- Joins rotor and propeller of a drone motor and runs in its bearings.
- Datum: the motor's mounting face, z up the axis.
- Two bearings of 5 mm bore, at z = 2.5 to 7.5 and 18.5 to 23.5. The shaft must slip through both.
- A 5 x 1 mm O-ring on the upper bearing must be squeezed to 0.75 mm.
- An M3 x 6 screw with a 0.5 mm washer holds the lower end, and must not draw the bearings together.
- The rotor's aluminium cap has a 5.5 mm bore from z = 25.25 to 32.9, to be held without play.
- Propeller: bore 5.02 mm, from z = 32.9 to 40.4. Its M5 lock nut is 7 mm high.
- Lift up to 40 N at 12,900 rpm.
- Damp air.
- 48,000 a year.

At 48,000 a year the collar decides the process. Turning from 8 mm bar would make well over half of it chips. Heading gathers the collar from wire instead, and the M5 thread is rolled. Stainless steel 420 resists damp and can be hardened, then ground on its fits.

The journal is 4.99 mm, so it slips through the bearings. The cap's seat is 5.52 mm, a 0.02 mm press. Between them a 7.4 mm collar starts at z = 24.25, which leaves the O-ring its 0.75 mm and gives the cap a stop.

The foot ends at z = 2.5, level with the lower bearing. The screw therefore seats its washer on the shaft, not on the bearing alone. Its thread is 6.5 mm deep for 5.5 mm of screw.

The M5 thread begins at z = 38.4, 2 mm inside the propeller, so the nut can always clamp. The top, at 49.2 mm, stands 1.8 mm beyond it.

The model, in CadQuery:

```python
"""Motor shaft."""

import cadquery as cq

SHAFT_TOP = 49.2
STATOR_HIGH = 15
STATOR_Z = 8.5
STATOR_TOP = STATOR_Z + STATOR_HIGH
BEARING_BORE = 5
BEARING_WIDE = 5
JOURNAL = BEARING_BORE - 0.01
BEARING_Z = (2.5, STATOR_TOP - BEARING_WIDE)
CAP_BORE = 5.5
SHAFT_D, SHAFT_THREAD, SHAFT_PITCH = 5, 10.8, 0.8  # standard M5 propeller shaft
SHAFT_BLANK = SHAFT_D - 0.65 * SHAFT_PITCH  # the thread is rolled up from this, and runs out in it
PRELOAD_ROOM = 0.75
COLLAR_Z = STATOR_TOP + PRELOAD_ROOM
COLLAR_D, COLLAR_TOP, COLLAR_R, SHAFT_PRESS, SHAFT_SEAT_TOP = 7.4, COLLAR_Z + 1, 0.2, 0.02, 32.4
SHAFT_END_HOLE, SHAFT_END_DEEP, SHAFT_TAP, SHAFT_DRILL = 2, 5, 6.5, 8.5
LEAD_IN = 0.3
SHAFT_FOOT = BEARING_Z[0]  # the end screw seats the washer on the shaft, and never draws the bearings together


r, blank, seat, collar, foot, c = SHAFT_D / 2, SHAFT_BLANK / 2, (CAP_BORE + SHAFT_PRESS) / 2, COLLAR_D / 2, SHAFT_FOOT, LEAD_IN
thread_end = SHAFT_TOP - SHAFT_THREAD
shaft = (
    cq.Workplane("XZ")
    .polyline([
        (0, foot), (JOURNAL / 2 - c, foot), (JOURNAL / 2, foot + c), (JOURNAL / 2, COLLAR_Z),
        (collar, COLLAR_Z), (collar, COLLAR_TOP), (seat, COLLAR_TOP),
        (seat, SHAFT_SEAT_TOP - 2 * c), (r, SHAFT_SEAT_TOP),
        (r, thread_end - SHAFT_PITCH - 2 * c), (blank, thread_end - SHAFT_PITCH),
        (blank, thread_end), (r, thread_end), (r, SHAFT_TOP - 2 * c), (r - 2 * c, SHAFT_TOP), (0, SHAFT_TOP),
    ])
    .close()
    .revolve(360, (0, 0, 0), (0, 1, 0))
    .edges("%CIRCLE")
    .filter(lambda e: COLLAR_Z - 0.01 < e.Center().z < COLLAR_TOP + 0.01)
    .fillet(COLLAR_R)
)
shaft = shaft.faces(">Z").workplane().hole(SHAFT_END_HOLE, SHAFT_END_DEEP)
shaft = shaft.faces("<Z").workplane().cboreHole(2.5, 3, SHAFT_TAP, SHAFT_DRILL)

result = shaft
```
